In a servo motor's stator each tooth is wound by itself, and something must keep the wire off the steel and off the next coil. This part does so on one side of a tooth.
- Tooth: flank 2.2 mm from its centre line; back of the tip at 16.2 and yoke at 23.7 from the motor's axis; 36 long.
- The neighbour's share of the slot begins on a radial line 15° from the tooth's centre line.
- Insulating end pieces continue the tooth's outline by 2.5 at both ends.
- The wire fills the slot from 16.5 to 23.4 and stays 0.3 off the 15° line. It is wound after this part is in place.
- Wire to core: at least 2 mm over surfaces; about 340 V; 130 °C. Resin fills the gaps later.
- Two per tooth, twelve teeth, 30,000 motors: 720,000 a year.

Only 0.3 mm lies between steel and wire at tip and yoke, too little for a moulded wall, so I use 0.2 polyester film. A steel-rule die cuts it as a plain rectangle, and four hot creases give it its shape. It is the same from both ends, so turned over it fits the tooth's other flank.

It covers the back of the tip, the flank and the yoke. At 40 long it overlaps each end piece by 2, which gives the surface distance from wire to core.

A flap continues from each edge, 3 at the tip and 4.4 at the yoke. Both stand open while the tooth is wound and are then folded over the coil along the 15° line. That line is 7.5/cos 15° = 7.8 long, so the flaps meet to within 0.4 without overlapping, and the resin closes the rest. The film stays 0.03 off the line, so neighbours do not jam.

The part in FreeCAD (millimetres):

```python
"""Slot liner."""

import math

import FreeCAD as App
import Part
from FreeCAD import Vector

TEETH = 12
SHEET_T = 0.35
VARNISH_T = 0.01
SHEETS = 100
STACK_L = SHEETS * (SHEET_T + VARNISH_T)  # each stack is gauged to this length within half a sheet, whatever the count
TOOTH_W = 4.4
TIP_BACK = 16.2
SLOT_FLOOR = 23.7
LINER_T, LINER_R, LINER_PLAY, FLAPS = 0.2, 0.4, 0.03, (3, 4.4)
CUFF = 2  # the liners overlap both end insulators by this much: the shortest way from wire to core


def tan(degrees):
    return math.tan(math.radians(degrees))


def polar(radius, degrees):
    return radius * math.cos(math.radians(degrees)), radius * math.sin(math.radians(degrees))


HALF_SLOT = 180 / TEETH


def beside_slot(x, gap):
    """The point at x that stays that far from the middle of the slot; the tooth lies on X."""
    return x, x * tan(HALF_SLOT) - gap / math.cos(math.radians(HALF_SLOT))


def liner_path(inset=0):
    """The liner's corners, that far inside its outer face: over the back of the tip, the tooth's flank and the yoke, with a flap at each end that is folded over the coil."""
    near, far, flank, along = TIP_BACK + inset, SLOT_FLOOR - inset, TOOTH_W / 2 + inset, Vector(*polar(1, HALF_SLOT), 0)
    tip, yoke = (Vector(*beside_slot(x, LINER_PLAY + inset), 0) for x in (near, far))
    short, long = FLAPS[0] - inset / tan(45 + HALF_SLOT / 2), FLAPS[1] - inset / tan(45 - HALF_SLOT / 2)
    return [tip + along * short, tip, Vector(near, flank, 0), Vector(far, flank, 0), yoke, yoke - along * long]


def rounded_path(points, radius):
    """The edges of an open path through the points, with its corners rounded."""
    edges = []
    start = points[0]
    for before, corner, after in zip(points, points[1:], points[2:]):
        u = (before - corner).normalize()
        v = (after - corner).normalize()
        half = u.getAngle(v) / 2
        setback = radius / math.tan(half)
        middle = corner + (u + v).normalize() * (radius / math.sin(half) - radius)
        arc_start, arc_end = corner + u * setback, corner + v * setback
        edges.append(Part.LineSegment(start, arc_start).toShape())
        edges.append(Part.Arc(arc_start, middle, arc_end).toShape())
        start = arc_end
    edges.append(Part.LineSegment(start, points[-1]).toShape())
    return edges


outer, inner = liner_path(), liner_path(LINER_T)
edges = rounded_path(outer, LINER_R)
edges.append(Part.LineSegment(outer[-1], inner[-1]).toShape())
edges += rounded_path(inner[::-1], LINER_R - LINER_T)
edges.append(Part.LineSegment(inner[0], outer[0]).toShape())

profile = Part.Face(Part.Wire(edges))
profile.translate(Vector(0, 0, -CUFF))
liner = profile.extrude(Vector(0, 0, STACK_L + 2 * CUFF))

result = liner
Part.show(result)
```
